In a powered leg, a rocker that leads the knee turns on a pivot which has to stand out from the hip drive's carrier plate. Design what holds that pivot.

Requirements, measured along the pivot axis from the plate's face:
- The pivot is a shoulder screw with an M12 thread 16 mm long; its shoulder seats at 57.5 mm.
- A bush flange of 26 mm diameter runs in front of that seat, with 0.5 mm of play.
- A 50 × 25 mm tube comes down from above and ends 12.5 mm over the axis, covering 0 to 50 mm; it may be used as a support.
- Load: up to 6 kN across the axis, in changing directions, about 10 mm beyond the seat.
- The axis must keep its place relative to the hip bearing.
- 400 a year.

A 25 mm square bar fits the job as it comes: its top face meets the end of the 25 mm wide tube, and its end face backs nearly the whole bush flange. It is sawn to 58.5 mm, 1 mm over its finished length, from S235, which welds to both neighbours.

The tube matters. Held at the plate alone, the bar would see 6,000 × 67.5 / 2,600 = 156 MPa at a weld that is loaded both ways. With the tube welded on top, only 7.5 mm of bar stands free. The moment there is 6,000 × 17.5 = 105 N m, about 42 MPa beside the threaded hole.

The M12 thread is 20 mm deep for a 16 mm screw, so the shoulder seats before the thread runs out. The bar's end is faced to 57.5 mm, drilled and tapped in one set-up after welding, located from the hip bearing's bore, because welding would pull a finished hole out of place and tilt a finished seat. On a tilted seat the shoulder would bear on one side only, and the changing load would bend the screw in its thread.

The model, in CadQuery:

```python
"""Rocker post, as finished. The screw's shoulder seats on z = 0, and z runs towards the carrier plate, whose face is at z = 57.5."""

import cadquery as cq

PITCH = {3: 0.5, 4: 0.7, 5: 0.8, 6: 1, 8: 1.25, 12: 1.75, 16: 2}
FRAME_H = 25
CARRIER_X = 276
LEG_X = 224
SHANK_TUBE_W = 40
KNEE_BUSH_FLANGE = 2
SHANK_IN = LEG_X - SHANK_TUBE_W / 2
ROCKER_T = 12
END_PLAY = 0.5
ROCKER_X = SHANK_IN + END_PLAY
ROCKER_FACE = ROCKER_X + ROCKER_T
ROCKER_POST_X = ROCKER_FACE + KNEE_BUSH_FLANGE
SHOULDER_HEADS = {12: (8, 18, 2.5, 5), 16: (12, 24, 3, 6)}  # low-head shoulder screws: thread, head's diameter and height, key
ROCKER_SCREW_D = 16
ROCKER_SCREW_THREAD = 16
ROCKER_POST_R = 2  # corner radius
ROCKER_POST_LENGTH = CARRIER_X - ROCKER_POST_X


def tap(body, d, depth):
    """Threads stand at their major diameter, and the tap drill goes three pitches deeper."""
    thread = cq.Workplane("XY").circle(d / 2).extrude(depth)
    drill_d = round(d - PITCH[d] + 0.01, 1)
    drill = cq.Workplane("XY").circle(drill_d / 2).extrude(depth + 3 * PITCH[d])
    return body.cut(thread).cut(drill)


post = (
    cq.Workplane("XY")
    .rect(FRAME_H, FRAME_H)
    .extrude(ROCKER_POST_LENGTH)
    .edges("|Z")
    .fillet(ROCKER_POST_R)
)

result = tap(post, SHOULDER_HEADS[ROCKER_SCREW_D][0], ROCKER_SCREW_THREAD + 4)
```
